A power supply cabinet of 1,400 kg stands on two long runners, of which this is the left one; 200 are needed a year. Measured from its outer face, its front end and the ground, it carries the floor sheet at 90 mm, with a frame rail above from 2.5 to 42.5 mm; end plates of 75 x 90 mm close it, 1,610.5 mm apart, and fan guards between the runners begin at 78 mm. A lifting bar needs a round passage of 48 mm, 45 mm up and 90 mm from either end, where two diagonal passages may have to carry everything, up to 8.2 kN on one of them; at the same distances from the ends, 50 mm in, M12 studs set in the ground beforehand come up as much as 3 mm out of place, and their nuts are tightened from between the runners.

The runner has to carry weight, let a bar through and leave two nuts within reach. A channel that opens inward does all three: the bar crosses a single wall, and a spanner has 80 mm of height between the flanges. A closed tube would hide the nuts.

At 200 a year I cut it from 5 mm S235 sheet by laser and fold it twice, with inside radii of 5 mm, so no die is needed. It is welded to its neighbours and powder-coated with them. The web stands at the outer face, close under the outer wall of the frame rail.

Above each 48 mm hole 21 mm of web remain. If two diagonal holes carry the cabinet, shear there is at most 8,200 N / (2 x 21 x 5 mm²) = 39 MPa, which S235 bears easily. The holes in the lower flange are 18 mm wide, which gives an M12 stud 3 mm of play all round.

CAD program (CadQuery, mm):

```python
"""Left skid. In the result x runs inward from the outer face, y to the back from the middle of the length, and z up from the ground."""

import cadquery as cq

DEPTH = 1650
SKID_W, SKID_H, SKID_T = 75, 90, 5
SKID_HOLE, SKID_HOLE_END = 48, 90
ANCHOR_IN, ANCHOR_HOLE = 50, 18  # for M12 studs that are set in the floor beforehand
PAN = 7.5  # depth of the folded walls and panels
FRONT_Y, BACK_Y = 22, DEPTH - PAN  # faces of the frame
BOTH = (-1, 1)

FRAME_L = BACK_Y - FRONT_Y
SKID_L = FRAME_L - 2 * SKID_T


def bar(height, radius):
    """Bar along y, as wide as the skid, with its two edges at +x rounded."""
    return (
        cq.Workplane("XY")
        .box(SKID_W, SKID_L, height, centered=(False, True, False))
        .edges("|Y and >X")
        .fillet(radius)
    )


def make_right_skid():
    """Folded channel, open inward; a lifting bar passes through the round holes. The anchors' nuts are reached between the skids' ends."""
    hole_ys = [s * (SKID_L / 2 - SKID_HOLE_END) for s in BOTH]
    outside = bar(SKID_H, 2 * SKID_T).translate((-SKID_W, 0, 0))
    inside = bar(SKID_H - 2 * SKID_T, SKID_T).translate((-SKID_W - SKID_T, 0, SKID_T))
    bar_holes = (
        cq.Workplane("YZ")
        .pushPoints([(y, SKID_H / 2) for y in hole_ys])
        .circle(SKID_HOLE / 2)
        .extrude(-SKID_T)
    )
    anchor_holes = (
        cq.Workplane("XY")
        .pushPoints([(-ANCHOR_IN, y) for y in hole_ys])
        .circle(ANCHOR_HOLE / 2)
        .extrude(SKID_T)
    )
    return outside.cut(inside).cut(bar_holes).cut(anchor_holes)


result = make_right_skid().mirror("YZ")
```
